An aircraft's tapered outer wing needs a rib 1,100 mm from the aircraft's middle, one on each side: 300 a year.

The chord there is 282 mm and shrinks by 0.1 mm for each millimetre outboard. The section is NACA 2414 under 0.9 mm skins. Stations run aft from the straight leading edge:

- A wooden strip fills the nose back to station 4.
- Spar at 62: a 3 mm web with 12 x 3 mm caps against the skins. The web stands first and is slotted from the top down to 4 mm above the chord plane.
- Stringers, 2 x 5 mm on edge, on both skins at 89, 124 and 159.
- Rear web at 211, 3 mm thick and unslotted; the aileron moves behind it.

The neighbouring ribs are about 140 mm away. Air load at 3.8 g is some 39 N. The aircraft is overweight, so grams count.

At 39 N the rib mainly keeps the skins in shape, so it should be light. I cut it from 3 mm birch plywood, which is thick enough to glue on edge.

The laser cuts square edges while the wing tapers. I take the outline at the rib's outboard face, the smaller one, so no edge pushes the skin out. The same piece then serves both wings.

A 3.2 mm slot from below drops over the spar's web. The rear web has no slot, so the rib stops at its front face and is bonded there. Notches take the caps and stringers, with a little extra width because the stringers cross at an angle. There is also a fourth pair of notches, near station 197, which stays empty here.

Between the stringers the middle of the plate carries little, so three rounded windows go there, and a 17 mm hole goes ahead of the spar.

The model, in build123d:

```python
"""Panel rib D, laid flat: x = 0 is the leading edge and a station lies at -x; the sketch's y is the height above the chord plane, and z = 0 the middle of the plywood.
The panel is the outer wing, which starts at the seam, SEAM_Y from the aircraft's middle."""

import functools
import math
from collections import namedtuple
from build123d import *

BOND, PLAY = 0.15, 0.2  # epoxy line; play of tabs, slots and sleeves
PLY = 3
SEAM_Y = 570
TIP_Y = 1530
ROOT_CHORD, TIP_CHORD = 336, 238
WING_THICK = 0.14
WING_CAMBER = 0.02
SKIN = 0.9
EDGE = 2.2
RIB_NOSE = 4  # the ribs stop at the strip that laps the skins' seam in the leading edge
STRINGER_W, STRINGER_H, STRINGER_SHARES = 2, 5, (0.315, 0.44, 0.565, 0.7)  # they divide the skins into fields that don't buckle
SPAR, CAP_W, CAP_T, WEB_MID = 62, 12, 3, 4  # main spar
DOUBLER = 262  # the web is three plies thick for this far on both sides of a seam: 960 N of shear at 5.7 g
PANEL_RIBS = dict(A=695, B=812, C=955, D=1100, E=1240, F=1380, G=1520)
Joiner = namedtuple("Joiner", "station sleeve d bore reach lead_in")  # reach: into the panel
JOINERS = {"Main": Joiner(82.55, 32, 30, 27, 247, 1), "Rear": Joiner(205, 18, 16, 14, 222, 0.6)}  # tubes that carry the panel; they end well inboard of this rib
JOINER_Z = 5.5
CABLE_WAY = 151
LOCK = 114
FLAP_CHORD = 58
WEB_AHEAD = 12.5
SWEEP = math.atan((ROOT_CHORD - TIP_CHORD) / (TIP_Y - SEAM_Y))
REAR_WEB = ROOT_CHORD - FLAP_CHORD - WEB_AHEAD
AILERON_Y = 824
CUT = Mode.SUBTRACT
SIDES = (1, -1)


def window(xs, ys, r=0.0, mode=CUT):
    """In a sketch: a rectangle between the given edges."""
    with Locations((sum(xs) / 2, sum(ys) / 2)):
        if r:
            RectangleRounded(abs(xs[1] - xs[0]), abs(ys[1] - ys[0]), r, mode=mode)
        else:
            Rectangle(abs(xs[1] - xs[0]), abs(ys[1] - ys[0]), mode=mode)


def holes(points, d, mode=CUT):
    with Locations(*points):
        Circle(d / 2, mode=mode)


def about(middle, width):
    return middle - width / 2, middle + width / 2


def naca(u):
    """Half thickness of a NACA four-digit section of thickness 1, closed at the trailing edge."""
    return 5 * (0.2969 * math.sqrt(u) - 0.126 * u - 0.3516 * u ** 2 + 0.2843 * u ** 3 - 0.1036 * u ** 4)


def chord_at(y):
    return ROOT_CHORD - max(abs(y) - SEAM_Y, 0) * math.tan(SWEEP)


@functools.cache
def wing_foil(chord=ROOT_CHORD, thick=None):
    """A section as its chord and the height of its upper (1) or lower (-1) face at a share of the chord."""
    edge, thick = EDGE * max(chord, TIP_CHORD) / ROOT_CHORD, thick or WING_THICK * chord

    def height(u, side):
        camber = (0.8 * u - u * u) / 0.16 if u < 0.4 else (0.2 + 0.8 * u - u * u) / 0.36
        return thick * WING_CAMBER / WING_THICK * camber + side * (thick * naca(u) + u * edge / 2)
    return chord, height


@functools.cache
def foil_arcs(foil, side, inset=0.0):
    """One face as a chain of tangent arcs from nose to tail, inset inside the outer surface."""
    chord, height = foil
    knots = [(Vector(-inset, 0), Vector(-0.06, side).normalized())]
    for u in (0.02, 0.1, 0.3, 0.5, 0.72, 1):
        way = Vector(-chord * 1e-6, height(u + 1e-6, side) - height(u, side)).normalized()
        knots.append((Vector(-u * chord, height(u, side)) + Vector(-way.Y * (u < 1), way.X) * side * inset, way))
    arcs = []
    for (a, s), (b, t) in zip(knots, knots[1:]):
        v, bend = b - a, 2 * (1 - s.dot(t))
        reach = (math.sqrt(v.dot(s + t) ** 2 + bend * v.dot(v)) - v.dot(s + t)) / bend
        joint = (a + s * reach + b - t * reach) / 2
        arcs.append(Edge.make_tangent_arc(a, s, joint))
        arcs.append(Edge.make_tangent_arc(joint, arcs[-1] % 1, b))
    return arcs


def foil_face(foil, inset=0.0):
    top, low = (foil_arcs(foil, side, inset) for side in SIDES)
    return Face(Wire([*top, Edge.make_line(top[-1] @ 1, low[-1] @ 1), *low]))


def foil_z(foil, station, side, inset=0.0):
    arc = next(a for a in foil_arcs(foil, side, inset) if (a @ 1).X <= -station)
    centre = arc.arc_center
    return centre.Y + math.copysign(math.sqrt(arc.radius ** 2 - (station + centre.X) ** 2), (arc @ 0.5).Y - centre.Y)


def cap_z(y, side):
    """The inner face of a spar cap; it runs straight from the seam to the tip."""
    root, tip = (min(side * foil_z(wing_foil(chord), station, side, SKIN + PLAY) for station in about(SPAR, CAP_W)) for chord in (ROOT_CHORD, TIP_CHORD))
    return side * (root + (tip - root) * max(abs(y) - SEAM_Y, 0) / (TIP_Y - SEAM_Y) - CAP_T)


def rear_web_station(y):
    return REAR_WEB if abs(y) < SEAM_Y else chord_at(y) - (FLAP_CHORD + WEB_AHEAD) / math.cos(SWEEP)


def stringer_z(foil, station, side, wall=SKIN):
    """The middle of a stringer that stands on the inside of a skin."""
    return side * (min(side * foil_z(foil, edge, side, wall + 0.05) for edge in about(station, STRINGER_W)) - STRINGER_H / 2)


def stringer_notches(foil, stations, wall=SKIN, skew=0.0):
    """In a rib's sketch."""
    for station in stations:
        for side in SIDES:
            window(about(-station, STRINGER_W + BOND + skew * station / foil[0]), (stringer_z(foil, station, side, wall) - side * (STRINGER_H / 2 + 0.1), side * 50))


y = PANEL_RIBS["D"]
thick = PLY
lock_hole = 0.0

foil, web = wing_foil(chord_at(y + thick / 2)), rear_web_station(y)
stations, skew = [share * chord_at(y) for share in STRINGER_SHARES], thick * math.tan(SWEEP) * (y > SEAM_Y)
doubled = abs(y - SEAM_Y) < DOUBLER
with BuildPart() as rib:
    with BuildSketch():
        add(foil_face(foil, SKIN + BOND))
        window((0, -RIB_NOSE), (-50, 50))
        window((22 - foil[0] if y < AILERON_Y else PLY / 2 + PLAY - web, -400), (-50, 50))
        for side in SIDES:
            window(about(-SPAR, CAP_W + PLAY), (cap_z(y, side) - side * 0.05, side * 50))
        stringer_notches(wing_foil(chord_at(y)), stations, skew=skew)
        window(about(-SPAR, (3 if doubled else 1) * PLY + PLAY), (WEB_MID, -50))
        if doubled:
            window((-SPAR, -SPAR - 8), (-3, WEB_MID))
        holes([(-34, 3)], round(foil[0] / 17))
        if y < AILERON_Y:
            window(about(-web, PLY + PLAY + skew), (WEB_MID, -50))
            for joiner in JOINERS.values():
                holes([(-joiner.station, JOINER_Z)], joiner.sleeve + PLAY)
            window(about(-CABLE_WAY, 46), about(JOINER_Z, 22), 10)
        else:
            for front, back in zip(stations, stations[1:]):
                window((-front - 4, 4 - back), [foil_z(foil, back, side, SKIN) - side * 4.5 for side in SIDES], 4)
        if lock_hole:
            holes([(-LOCK, JOINER_Z)], lock_hole)
    extrude(amount=thick / 2, both=True)

result = rib.part
```
